Below a kebab machine's gas heater, fat drips and spits. This part catches it in front of the heater and leads it forward into a tray.

- Datum: the heater's flat front face, at its lower edge, on the centre line.
- Two M4 threads in that face, 12 mm either side of centre and 10 mm up.
- Two hooks stand out from the face, their inner sides 27 mm either side of centre, from 2 mm up. A rib crosses the face from about 22 mm up.
- With the heater right forward, the turning meat plate's rim drips 35 mm ahead of the face.
- The heater's front plate is 224 mm wide.
- Hinged side wings sweep 4.3 mm below the edge. Their pivot screws, 101 mm either side and 17 mm ahead, have 12 mm heads that reach down 8 mm.
- The tray's floor lies about 50 mm below the edge.
- It moves with the heater, which also tilts by up to 10°, its lower edge swinging forward. Hot fat; removed for cleaning. 200 a year.

The part is a sloping sheet hung from a narrow strap. The slope runs from 27 to 73 mm ahead of the face, so the plate's drips at 35 mm land on it. It falls 12 mm over 46 mm, about 15°, and fat runs off the front edge. At full tilt it still falls about 5°. If the heater is then right forward too, the plate's rim drips only 7 mm ahead of the edge. Beside the strap, those drips miss the slope, which starts 28 mm ahead, and fall straight into the tray. At 244 mm it is 10 mm wider than the heater's front plate on each side.

A full-width sheet back to the face would run into the wings' pivot screws. So only a strap 44 mm wide goes back, then turns up the face to two 4.5 mm holes.

Lips at both ends keep fat from running off sideways. They stop 5.5 mm below the heater's edge, which leaves 1.2 mm under the wings.

It is 1.2 mm stainless 304, laser-cut and folded. The part carries little more than itself, and two screws free it for washing.

The part in build123d (millimetres):

```python
"""Apron. Leads the fat that falls in front of the heater into the tray, which slides out under it.

The brief's datum lies at (0, 335, 216) here; +y points into the heater, and +z up.
"""

import math
from typing import NamedTuple
from build123d import *

Y = Vector(0, 1, 0)
Z = Vector(0, 0, 1)
SIDES = (-1, 1)
ON_BASE = (Align.CENTER, Align.CENTER, Align.MIN)
CLEARANCE = {3: 3.4, 4: 4.5, 5: 5.5, 6: 6.6, 8: 9, 10: 11}  # ISO 273, medium
BUTTON = "ISO7380"
SUNK = "ISO10642"
SEAM = 0.1  # half the gap of a corner that is welded


def place(at, up=Z, right=None):
    return Plane(at, x_dir=right, z_dir=up).location


class Screws(NamedTuple):
    """Like screws: the way that their shanks point, and where their heads bear."""

    standard: str
    d: float
    length: float
    way: Vector
    places: list

    def spots(self, *frames):
        return [frame * place(at, -self.way) for frame in frames or [Pos()] for at in self.places]

    def moved(self, frame):
        return self._replace(way=(frame * Pos(self.way)).position - frame.position, places=[(frame * Pos(at)).position for at in self.places])


HEATER_T = 1.2
FRAME_Y = 335
APRON_W = 244
APRON = [(262, 193), (308, 205), (FRAME_Y, 211)]
APRON_LIP_Z = 210.5
APRON_SCREWS = Screws(BUTTON, 4, 6, Y, [(s * 12, FRAME_Y - HEATER_T, 226) for s in SIDES])


def about(middle, size):
    return middle - size / 2, middle + size / 2


def on_x(x, corners):
    return [(x, *c) for c in corners]


def walls(on, span, path):
    """The panels of a section that runs over a span, square to the plane that "on" draws in."""
    return [on(span[0], [a, b]) + on(span[1], [b, a]) for a, b in zip(path, path[1:])]


def outline(panel):
    face = Face(Wire.make_polygon([c[:3] for c in panel]))
    for c in panel:
        if len(c) > 3 and c[3]:
            face = face.fillet_2d(c[3], [face.vertices().sort_by_distance(c[:3])[0]])
    return face


def rods(places, way, d, length, mode=Mode.ADD):
    with Locations(*[place(at, way) for at in places]):
        Cylinder(d / 2, length, align=ON_BASE, mode=mode)


def drill(places, way, d, depth):
    rods(places, way, d, depth, Mode.SUBTRACT)


def clear(screws, d=None):
    drill(screws.places, screws.way, d or CLEARANCE[screws.d], screws.length)
    if screws.standard == SUNK:
        with Locations(*[place(at, screws.way) for at in screws.places]):
            Cone(1.12 * screws.d + 0.05, screws.d / 2, 0.62 * screws.d + 0.05, align=ON_BASE, mode=Mode.SUBTRACT)


def panel_edges(panel):
    """Each edge of a panel: its ends, the way out of the panel, and whether the corners at its ends are convex."""
    p = [Vector(c[:3]) for c in panel]
    normal = sum((a.cross(b) for a, b in zip(p, p[1:] + p[:1])), Vector()).normalized()
    convex = [(p[k] - p[k - 1]).cross(p[(k + 1) % len(p)] - p[k]).dot(normal) > 1e-6 for k in range(len(p))]
    return [(p[k - 1], p[k], (p[k] - p[k - 1]).cross(normal).normalized(), convex[k - 1], convex[k]) for k in range(len(p))], normal


def shared_edge(one, other):
    for edge in one:
        along, length = (edge[1] - edge[0]).normalized(), (edge[1] - edge[0]).length
        for mate in other:
            ends = sorted((p - edge[0]).dot(along) for p in mate[:2])
            start, end = max(ends[0], 0), min(ends[1], length)
            if end - start > 1 and all((p - edge[0]).cross(along).length < 1e-3 for p in mate[:2]):
                return edge[0] + along * start, edge[0] + along * end, edge, mate


def fold(t, side, *panels, r=None):
    """Sheet of thickness t on that side of its panels. Each panel is bent, at the inner radius r, from the first one that it meets; where it meets others, a seam is left."""
    r = r or (t if t < 3 else math.ceil(t * (1.25 if t < 6 else 1.5)))
    edges, normals = map(list, zip(*map(panel_edges, panels)))
    faces, bends = [outline(panel) for panel in panels], []
    normals[0] *= math.copysign(1, normals[0].dot(side))
    for j in range(1, len(panels)):
        meetings = [(i, met) for i in range(j) if (met := shared_edge(edges[i], edges[j]))]
        for i, (start, end, edge, mate) in meetings:
            along, angle, is_bend = (end - start).normalized(), edge[2].get_angle(-mate[2]), i == meetings[0][0]
            pivot, inward = mate[2].cross(edge[2]).normalized(), mate[2].dot(normals[i]) < 0
            setback = (r * is_bend + t * inward) * math.tan(math.radians(angle / 2)) + (0 if is_bend else SEAM)
            for k, (a, b, out, convex_a, convex_b) in ((i, edge), (j, mate)):
                tips = []
                for tip, way in ((start, -along), (end, along)):
                    free = (convex_a and (tip - a).length < 1e-3) or (convex_b and (tip - b).length < 1e-3)
                    tips.append(tip + way * (3 * setback if free else 0))
                    if is_bend and not free:  # bend relief
                        wide, deep = way * max(t, 1.5), out * -(setback + t)
                        faces[k] = faces[k].cut(Face(Wire.make_polygon([tip + out, tip + out + wide, tip + wide + deep, tip + deep]))).faces()[0]
                faces[k] = faces[k].cut(Face(Wire.make_polygon([tips[0] + out, tips[1] + out, tips[1] - out * setback, tips[0] - out * setback]))).faces().sort_by(SortBy.AREA)[-1]
            if is_bend:
                normals[j] = normals[i].rotate(Axis((0, 0, 0), pivot), angle)
                bends.append((i, j, start - edge[2] * setback, start - mate[2] * setback, along, pivot, angle, inward))
    solids = [Solid.extrude(face, normal * t) for face, normal in zip(faces, normals)]
    for i, j, root, far, along, pivot, angle, inward in bends:
        spans = [[sorted((e @ u - line).dot(along) for u in (0, 1)) for e in faces[k].edges() if all((e @ u - line).cross(along).length < 1e-3 for u in (0, 0.5, 1))] for k, line in ((i, root), (j, far))]
        low, high = max(((max(a[0], b[0]), min(a[1], b[1])) for a in spans[0] for b in spans[1]), key=lambda s: s[1] - s[0])
        a, b, thick = root + along * low, root + along * high, normals[i] * t
        solids.append(Solid.revolve(Face(Wire.make_polygon([a, b, b + thick, a + thick])), angle, Axis(root + normals[i] * (r + t if inward else -r), pivot)))
    add(solids[0].fuse(*solids[1:], tol=1e-4))


span, strap = about(0, APRON_W), about(0, 44)
(front, _), (back, _), _ = APRON
with BuildPart() as apron:
    slope, = walls(on_x, span, APRON[:2])
    fold(HEATER_T, Z, slope, *walls(on_x, strap, [*APRON[1:], (FRAME_Y, 234)]), *[on_x(x, [*APRON[:2], (back, APRON_LIP_Z), (front, APRON_LIP_Z, 3)]) for x in span])
    clear(APRON_SCREWS)

result = apron.part
```
